The tower of a small robot stands on three printed plastic feet. An M6 bolt runs down through each foot into a brass insert in the base. Plastic under a bolt's constant pull creeps, and the bolt goes slack. This part prevents that.

- It stands on the insert's face, which is 8 mm across round an M6 thread.
- 66.4 mm higher it carries a steel washer with a 6.4 mm hole. On that lies the tower's lowest disc, 6 mm of MDF, with a second such washer between it and the bolt's head.
- The foot and a 2 mm ring under it surround it over that height, with an 8.3 mm bore.
- The bolt is set to 1.5 N m, which pulls about 1,250 N.
- Fifteen a year, indoors.

Only a ring-shaped space is left, between a 6 mm bolt and an 8.3 mm bore, so the part is a plain tube and its wall is the question.

A stock stainless tube of 8 x 0.8 mm fits, with a 6.4 mm bore. Its section is 18 mm², so 1,250 N presses it with 69 MPa, about a third of what 304 stands before it yields. The pull then runs from washer to insert through steel and brass, and the far softer plastic foot carries hardly any of it, as long as the core is no shorter than foot and ring together. The MDF disc above still settles a little, which no core prevents, so the bolts are tightened to 1.5 N m again after the first week.

Sawing to length is the whole process. The length of 66.4 mm matters most: a shorter core would let the washer rest on the foot and bring the creep back. A foot drawn 64.4 mm high, to end level with the core on its 2 mm ring, has nothing in hand: printed 0.2 mm too tall, it takes about 400 N, a third of the pull. So the foot's designer is asked to draw it 0.3 mm taller, at 64.7 mm. With ring, foot and core in place on the base, the foot's top is sanded flush with the core before the bolt goes in. If 0.05 mm too much is left, the foot takes about 100 N, which passes to the core as the plastic creeps. If the foot ends up lower than the core, the washer no longer holds it down, and foot and ring sit loose. Tumbling takes off the burrs, so that the ends seat flat.

The model, in build123d:

```python
"""Standoff core."""

from build123d import *

UP = (Align.CENTER, Align.CENTER, Align.MIN)
COVER_TOP = 76
DISC_T = 6
DISC_PITCH = 170
DECKS = [150 + k * DISC_PITCH for k in range(4)]  # the discs' top faces
STANDOFF_WASHER = (6.4, 18, 1.6)  # on both faces of the disc: a bolt set to 1.5 N m presses the MDF with 6 MPa
STANDOFF_TOP = DECKS[0] - DISC_T - STANDOFF_WASHER[2]
CORE_D = 8
CORE_WALL = 0.8
CORE_L = STANDOFF_TOP - COVER_TOP  # foot and ring round it are to stand 0.3 higher, and the foot is then sanded flush with it


def rounds(d, z0, z1, spots=((0, 0),), mode=Mode.ADD):
    """Upright bosses, or holes, from z0 to z1."""
    with Locations(*[(x, y, z0) for x, y in spots]):
        Cylinder(d / 2, z1 - z0, align=UP, mode=mode)


bore = CORE_D - 2 * CORE_WALL
outside = CORE_D
length = CORE_L

with BuildPart() as ring:
    rounds(outside, 0, length)
    Hole(bore / 2)

result = ring.part
```
